Three swinging shafts in a film slitter hang between finished side plates. Each is carried by short stubs, pushed in through the plates' bushes from outside. This stub also takes the lever of an air cylinder, which swings the shaft by up to 35.5°.

Measure from the shaft's end, outward positive:

| Neighbour | Place | Size |
|---|---|---|
| Socket in the shaft | −47 to 0 | bore 24 |
| Cross pin | −10.5 | 8 mm dowel |
| Bronze bush | 0.5 to 30.5 | bore 30 |
| Lever hub | 137 to 162 | bore 30, keyway 8 wide |

The pin lies in line with the lever, and the lever's keyway is on the side away from its arm. The cylinder pushes with up to 1178 N, 80 mm from the axis and nearly square to the lever. The stub must come out again for service. We need 160 a year.

A stub has to pass through a 30 mm bush, so nothing on it is thicker than that. It is turned from C45 bar: a 23.98 mm spigot, 45 mm long, then 29.95 mm to the outer end. The shoulder between them meets the shaft's end and sets the depth.

The lever overhangs the bush's middle by 149.5 − 15.5 = 134 mm. That gives 1178 N × 0.134 m = 158 N m, which bends the spigot at its shoulder with 158,000 / 1354 = 117 MPa. The 94 N m of twist raises that to about 130 MPa; C45 bears it well.

The pin's hole is reamed to 7.98 mm, which keeps the dowel tight. It points along the lever, so it lies near the neutral axis of that bending and costs little strength.

The keyseat is 8 mm wide, 4 deep and 22 long, and stays inside the 25 mm hub. The stub ends 2.5 mm beyond the hub.

The model, in CadQuery:

```python
"""Lever stub."""

import cadquery as cq

RUN = 0.05  # play of a running fit, off the shaft
KEYS = {30: (8, 7, 4, 3.3)}  # DIN 6885 by shaft: width, height, depth in shaft and hub

JOURNAL_D = 30
JOURNAL_X = 760.5
JOURNAL_END = 925
PIVOT_KEY = 22  # length of the lever's key
STUB_SPIGOT = (24, 45)
STUB_PLAY = 0.02
STUB_PIN_X = 750
RING_PIN_HOLE = 7.98  # an undersize dowel reamer's, so that the pin is always tight
LEVER_X = 910


def keyseat(d, middle, length):
    """The seat for a hub that points along +x; keys lie on the hub's far side."""
    width, height, depth, _ = KEYS[d]
    return (
        cq.Workplane("YZ", origin=(depth - d / 2, 0, middle))
        .slot2D(length, width, 90)
        .extrude(-height)
    )


def pivot_stub(end, keys):
    d, length = STUB_SPIGOT
    stub = (
        cq.Workplane("XY")
        .circle((JOURNAL_D - RUN) / 2)
        .extrude(end - JOURNAL_X)
        .union(cq.Workplane("XY").circle((d - STUB_PLAY) / 2).extrude(-length))
        .faces("<Z or >Z")
        .edges()
        .chamfer(1)
    )
    pin_hole = (
        cq.Workplane("YZ", origin=(0, 0, STUB_PIN_X - JOURNAL_X))
        .circle(RING_PIN_HOLE / 2)
        .extrude(d, both=True)
    )
    stub = stub.cut(pin_hole)
    for x in keys:
        stub = stub.cut(keyseat(JOURNAL_D, x - JOURNAL_X, PIVOT_KEY))
    return stub


result = pivot_stub(JOURNAL_END, [LEVER_X])
```
